Design the first sun gear of a vertical planetary gearbox for steering. It takes torque from a motor coupling below and must float sideways, so that three planets share the load.

Heights are from the disc in the coupling on which it stands. The coupling has an internal form of 12 teeth, module 1, profile shift +0.35, from 0 to 10, with 0.08 mm of play. The planets have 30 teeth, module 1, profile shift −0.35, and are 14 mm wide on a centre distance of 21 mm. They hang from a carrier that rests on this gear's upper end through a flat disc. When it rests, the planets' lower faces are 14.6 mm below that end. They must stay 0.3 mm above a fixed rim at 12. The carrier's disc can rise to 27.5, and I want at least 0.5 mm of float.

Peak torque is 3.8 N·m, in grease. 400 a year.

One set of teeth can do both jobs. I run 12 teeth of module 1 along the whole length: the lower end slides into the coupling and the upper end drives the planets. There is no shoulder or separate spline, and the play in the coupling lets the gear centre itself. A profile shift of +0.35 balances the planets' −0.35 and strengthens the small teeth.

Length is the critical size. The planets need 12 + 0.3 + 14.6 = 26.9 mm, and the float allows at most 27.0. I choose 26.9, which leaves 0.6 mm of float, and grind both ends to hold it.

Each planet takes 3.8 / (3 × 0.006) = 211 N, or about 50 MPa at the tooth root. Wear matters more, since each sun tooth meets three planets per turn relative to the carrier. So I hob it from 16MnCr5 and case harden it. The ends have 0.4 mm chamfers to enter the coupling.

The model, in build123d:

```python
"""Input sun."""

import math
from collections import namedtuple
from build123d import *

Gear = namedtuple("Gear", "module teeth shift backlash tip")
Turned = namedtuple("Turned", "outside inside grooves", defaults=((), ()))
PRESSURE_ANGLE = 20


def polar(radius, angle):
    return radius * math.cos(math.radians(angle)), radius * math.sin(math.radians(angle))


STEER_SUN = Gear(1, 12, 0.35, 0.05, 14.6)
INPUT_SUN_L = 26.9
INPUT_SUN_BLANK = Turned([(STEER_SUN.tip, 0, 0.4), (STEER_SUN.tip, INPUT_SUN_L, 0.4)])


def broken(outline, start, end):
    """An outline with its chamfers cut; start and end are the diameters to which its end faces run."""
    ring = [(start, outline[0][1]), *outline, (end, outline[-1][1])]
    points = []
    for before, corner, after in zip(ring, ring[1:], ring[2:]):
        if len(corner) == 2:
            points.append(corner)
            continue
        for other in (before, after):
            run = math.hypot((other[0] - corner[0]) / 2, other[1] - corner[1])
            points.append(tuple(c + (o - c) * corner[2] / run for c, o in zip(corner[:2], other)))
    return points


def outlines(shape):
    outside = broken(shape.outside, 0, 0)
    inside = broken(shape.inside, shape.outside[0][0], shape.outside[-1][0]) if shape.inside else []
    return outside, inside


def is_inner_groove(shape, groove):
    _, low, high = groove
    wall = lambda line: next((a[0] for a, b in zip(line, line[1:]) if a[1] <= (low + high) / 2 <= b[1]), 0)
    return abs(wall(shape.inside) - groove[0]) < abs(wall(shape.outside) - groove[0])


def radial_face(points):
    return Face(Wire.make_polygon([(d / 2, 0, z) for d, z in points]))


def half_section(shape):
    outside, inside = outlines(shape)
    low, high = outside[0][1], outside[-1][1]
    if not inside:
        inside = [(0, low), (0, high)]
    elif inside[0][1] > low:
        inside = [(0, low), *inside]
    face = radial_face(outside + inside[::-1])
    for groove in shape.grooves:
        floor, start, end = groove
        mouth = floor + (-12 if is_inner_groove(shape, groove) else 12)
        face -= radial_face([(floor, start), (mouth, start), (mouth, end), (floor, end)])
    return face


def half_tooth(gear, radius):
    """Half the angle that a tooth fills at that radius, in degrees."""
    alpha = math.radians(PRESSURE_ANGLE)
    base = gear.module * gear.teeth / 2 * math.cos(alpha)
    at = math.acos(min(base / radius, 1))
    thick = math.pi / 2 + 2 * gear.shift * math.tan(alpha) - gear.backlash / gear.module
    return math.degrees(thick / gear.teeth + math.tan(alpha) - alpha - math.tan(at) + at)


def root_radius(gear):
    return gear.module * (gear.teeth / 2 + gear.shift - 1.25)


def gear_outline(gear, z, past=0):
    """Involute teeth, the first on +x; they run past the tip diameter where a turned blank gives the tips."""
    root, tip = root_radius(gear), gear.tip / 2 + past
    base = gear.module * gear.teeth / 2 * math.cos(math.radians(PRESSURE_ANGLE))
    radii = [max(root, base), 0.6 * max(root, base) + 0.4 * tip, tip]
    edges = []
    for k in range(gear.teeth):
        spot = lambda r, side, tooth=k: Vector(*polar(r, 360 * tooth / gear.teeth + side * half_tooth(gear, r)), z)
        edges += [Edge.make_three_point_arc(*(spot(r, side) for r in radii)) for side in (-1, 1)]
        edges += [Edge.make_line(spot(tip, -1), spot(tip, 1)), Edge.make_line(spot(root, 1), spot(root, -1, k + 1))]
        if root < base:
            edges += [Edge.make_line(spot(root, side), spot(base, side)) for side in (-1, 1)]
    face = Face(Wire(edges))
    return face if face.normal_at().Z > 0 else -face


def hob_teeth(gear, low, high):
    gaps = Face(Wire.make_circle(gear.tip / 2 + 5, Plane.XY.offset(low)), [gear_outline(gear, low, 0.05 * gear.module).outer_wire()])
    extrude(gaps, high - low, dir=(0, 0, 1), mode=Mode.SUBTRACT)


def broach_teeth(gear, low, high, turn=0):
    extrude(gear_outline(gear, low).rotate(Axis.Z, turn), high - low, dir=(0, 0, 1), mode=Mode.SUBTRACT)


blank = INPUT_SUN_BLANK
gear = STEER_SUN
spline = None
turn = 0

width = blank.outside[-1][1]
with BuildPart() as wheel:
    revolve(half_section(blank), Axis.Z)
    hob_teeth(gear, 0, width)
    if spline:
        broach_teeth(spline, 0, width, turn)

result = wheel.part
```
